This contact sits in the plastic lid of a 600 V, 60 W gel tank. It joins a 4 mm lead plug above to a fixed 4 mm plug below, and lifting the lid breaks the circuit. Depths are from the lid's top.

- Lid bore: 5.05 mm at 4 mm depth, widening to 5.4 mm at 21 mm, then a step to 5.95 mm for the next 8 mm, wider below. The part goes in from below.
- The lid's sleeve round the upper bore is 6.4 mm outside, to suit shrouded leads.
- Touch protection: no metal above 4 mm or below 37.5 mm.
- Fixed plug: its tip stands at 25.7 mm with the lid shut, and must be free within 20 mm of lift.
- Each plug rubs with up to about 8 N, in both directions, and is used daily.
- Damp air with traces of Tris buffer, 4 to 45 °C.
- Two per lid, so 4,000 a year.

Both plugs share one straight 4 mm bore, so a single tube replaces two contacts and a joint. The current is only 60 / 600 = 0.1 A, so fit and handling set the sizes.

The tube is 33.5 mm long and fills the depth allowed, from 4 to 37.5 mm. The fixed plug enters by 37.5 - 25.7 = 11.8 mm, which is also the lift that breaks contact, and 21.7 mm remains for the lead's plug.

The upper 17 mm is 5 mm outside, which leaves about 0.7 mm of plastic in the 6.4 mm sleeve. The lower 16.5 mm is 6 mm outside. Its shoulder meets the lid's step and takes the push when the lid goes down. Its 0.05 mm press in the 5.95 mm bore has to resist the 8 N that pulls the other way.

A 0.5 mm chamfer at the lower mouth leads the fixed plug in as the lid comes down.

Brass C360 turns and reams cleanly. Gilding keeps the contact from tarnishing in damp air.

The model, in OpenSCAD:

```openscad
// Lid socket. A 4 mm socket at each end: the lead above, the cell's plug below. It is pressed warm into the lid from below, up to its shoulder. The knurl on the 8 mm below the shoulder is not modelled: the body is drawn as a smooth 6 mm cylinder.
// Z = 0 is the shoulder, 21 mm below the lid's top, and Z points up. Names in _H are heights above the tank's underside.

$fn = 96;

CROWN_H = 147.5;
SOCKET_H = 126.5;
SHROUD_H = 104;
SAFETY_RECESS = 4;
BANANA_D = 4;
SOCKET_D = 6;
SOCKET_TUBE = 5;
SOCKET_CHAMFER = 0.2;
SOCKET_MOUTH = 0.5;
CREEPAGE = 6;
SOCKET_UP = CROWN_H - SAFETY_RECESS - SOCKET_H;
SOCKET_DOWN = SOCKET_H - SHROUD_H - CREEPAGE;

module socket() {
    rotate_extrude()
        polygon([
            // body, below the shoulder
            [BANANA_D / 2 + SOCKET_MOUTH, -SOCKET_DOWN],
            [SOCKET_D / 2 - SOCKET_CHAMFER, -SOCKET_DOWN],
            [SOCKET_D / 2, -SOCKET_DOWN + SOCKET_CHAMFER],
            [SOCKET_D / 2, -SOCKET_CHAMFER],
            [SOCKET_D / 2 - SOCKET_CHAMFER, 0],
            // tube, above the shoulder
            [SOCKET_TUBE / 2, 0],
            [SOCKET_TUBE / 2, SOCKET_UP],
            // bore, with a lead-in at each end
            [BANANA_D / 2 + SOCKET_CHAMFER, SOCKET_UP],
            [BANANA_D / 2, SOCKET_UP - SOCKET_CHAMFER],
            [BANANA_D / 2, -SOCKET_DOWN + SOCKET_MOUTH]
        ]);
}

socket();
```
